The ends of two lift shafts in a pallet robot need housings on the inner faces of its welded side walls, which are 12 mm thick and may lean slightly. The shaft's axis is 62 mm above the base plate, and a weld with 6 mm legs runs along the wall's foot. Each housing holds a spherical plain bearing, 47 mm outside with an 18 mm wide outer ring, centred 12 mm from the wall; between the wall and the shaft's shoulder there are 24 mm. The radial load reaches about 18 kN while the shaft rocks 25° either way. The two ends of a shaft must be set in line after the walls are welded. 1200 a year.

The bearing forgives a leaning wall, but the seat's position has to be set after welding, so this is a separate block and not a bore in the wall. It is 20 mm S355, laser cut to 72 x 89 mm, then bored, reamed and tapped in one set-up. The outline starts 9 mm above the base plate, 3 mm above the weld's toe: with its edge right at the toe there would be no gap, and a weld that runs slightly large would hold the block off the wall. 7 mm of steel stay under the lower threads, as at their sides. The seat is 46.98 mm for a light press and 17 mm deep; a 3 mm shoulder with a 42 mm bore stops the outer ring on the wall side and clears the ball. 18 kN over 47 x 17 mm is 23 MPa, which is low. Four M10 threads, 48 x 64 mm apart, take screws from outside the wall. Two reamed 10 mm holes, 52 mm apart, take dowels, whose holes in the walls are cut in line after welding.

The model, in build123d:

```python
"""Bearing block. Its origin is on the shaft's axis, at the wall's face; y points up and z away from the wall. BASE_TOP, SHAFT_Z and BLOCK_TOP are heights above the floor."""

from build123d import *

def corners_of(across, along, centre=(0, 0)):
    return [(centre[0] + i * across / 2, centre[1] + j * along / 2) for i in (1, -1) for j in (1, -1)]


SIDES = (1, -1)  # left, right
LEAD_IN = 0.5
WELD_LEG = 6
WELD_GAP = 3  # from the weld's toe to the block, as a weld may run large
FLOOR_GAP = 20
BASE_T = 8
BASE_TOP = FLOOR_GAP + BASE_T
SHAFT_Z = 90
BALL_SEAT = 47
BLOCK_W, BLOCK_TOP, BLOCK_T, BLOCK_SHOULDER, BLOCK_BORE = 72, 126, 20, 3, 42
BALL_HOUSING = BALL_SEAT - 0.02  # M7; the shaft's shoulders shut both bearings in against those of the blocks
BLOCK_BOLTS, BLOCK_DOWELS = corners_of(48, 64, (0, -9)), [(s * 26, -19) for s in SIDES]
DOWEL_D = 10


def half_section(points):
    """Half the section of a round piece, from (radius, z) points, to revolve about z."""
    with BuildSketch(Plane.XZ) as section:
        Polygon(*points, align=None)
    return section.sketch


def blind_seat(size, depth):
    """What a flat seat with a lead-in takes away, down from z = 0."""
    with BuildPart(mode=Mode.PRIVATE) as seat:
        revolve(half_section([(0, 0), (size / 2 + LEAD_IN, 0), (size / 2, -LEAD_IN), (size / 2, -depth), (0, -depth)]), Axis.Z)
    return seat.part


with BuildPart() as block:
    with BuildSketch():
        with Locations((0, (BASE_TOP + WELD_LEG + WELD_GAP + BLOCK_TOP) / 2 - SHAFT_Z)):  # clear of the wall's weld
            RectangleRounded(BLOCK_W, BLOCK_TOP - BASE_TOP - WELD_LEG - WELD_GAP, 10)
    extrude(amount=BLOCK_T)
    with Locations((0, 0, BLOCK_T)):
        add(blind_seat(BALL_HOUSING, BLOCK_T - BLOCK_SHOULDER), mode=Mode.SUBTRACT)
    for size, places in ((BLOCK_BORE, [(0, 0)]), (10, BLOCK_BOLTS), (DOWEL_D, BLOCK_DOWELS)):
        with Locations(*places):
            Hole(size / 2)

result = block.part
```
